The main pivot of a hand clamp joins its lower jaw to its frame, permanently, and must still turn freely after assembly.

The jaw has two cheeks, each 2.5 mm thick, 20.6 mm over their outsides. The near cheek has a 6.2 mm hole, the far one a 5 mm hole. Between them sits the frame, 15 mm wide, with a 6.2 mm bore. It needs its 0.3 mm of side play at each cheek.

With the clamp locked the pivot carries 4.4 kN, shared by the two cheeks. It swings a few degrees at each closing, 50 times a day for five years, with no regular oiling. The whole clamp has to pass a 30 mm rack slot. We need 20,000 a year.

A plain rivet would pull the cheeks together as it is headed, and the jaw would bind. So I make this one shouldered. A 6.05 mm barrel runs through the near cheek and the frame, and stops against the inside of the far cheek. Only a 4.9 mm tenon passes through that cheek and is upset outside it, so the side play survives.

The tenon is the weakest section: 2.2 kN on 18.9 mm² is 116 MPa in shear.

The barrel rubs with little oil, so it needs a hard skin, while the tail must stay soft for heading. Case-hardening steel 16MnCr5 gives both when the tail is left out of the hardening. The blank is cold headed with its shoulder, and then plated.

Both heads are low domes, 8.5 mm across and 2.2 mm high. Over them the joint measures 25 mm, well inside the rack slot.

CAD program (OpenSCAD, mm):

```openscad
// Jaw rivet.

$fn = 96;

PIVOT_PLAY = 0.15;
TENON_PLAY = 0.1;
SIDE_PLAY = 0.3;
HEAD = [8.5, 2.2];
HOLE_D = 6.2;
HOLES = [HOLE_D, 5];
RAIL_T = 10;
HANDLE_T = 2.5;
HANDLE_W = RAIL_T + 2 * HANDLE_T;
JAW_T = 2.5;
JAW_W = HANDLE_W + 2 * (SIDE_PLAY + JAW_T);

// A shouldered round-head rivet as set. Its shoulder lies on the inside of the far cheek.
module make_rivet(head, holes, grip, cheek) {
    rim = head[0] / 2;
    high = head[1];
    barrel = holes[0] - PIVOT_PLAY;
    tenon = holes[1] - TENON_PLAY;
    ball = (rim ^ 2 + high ^ 2) / (2 * high);
    sweep = asin(rim / ball);
    steps = ceil($fn * sweep / 360);

    // Points of the dome from its crown to just short of the rim, as [radius, height]
    dome = [for (i = [0 : steps - 1])
        let (a = sweep * i / steps)
        [ball * sin(a), high - ball * (1 - cos(a))]];

    rotate_extrude()
        polygon(concat(
            dome,
            [
                [rim, 0],
                [barrel / 2, 0],
                [barrel / 2, cheek - grip],
                [tenon / 2, cheek - grip],
                [tenon / 2, -grip],
                [rim, -grip]
            ],
            [for (i = [steps - 1 : -1 : 0]) [dome[i][0], -grip - dome[i][1]]]
        ));
}

make_rivet(HEAD, HOLES, JAW_W, JAW_T);
```
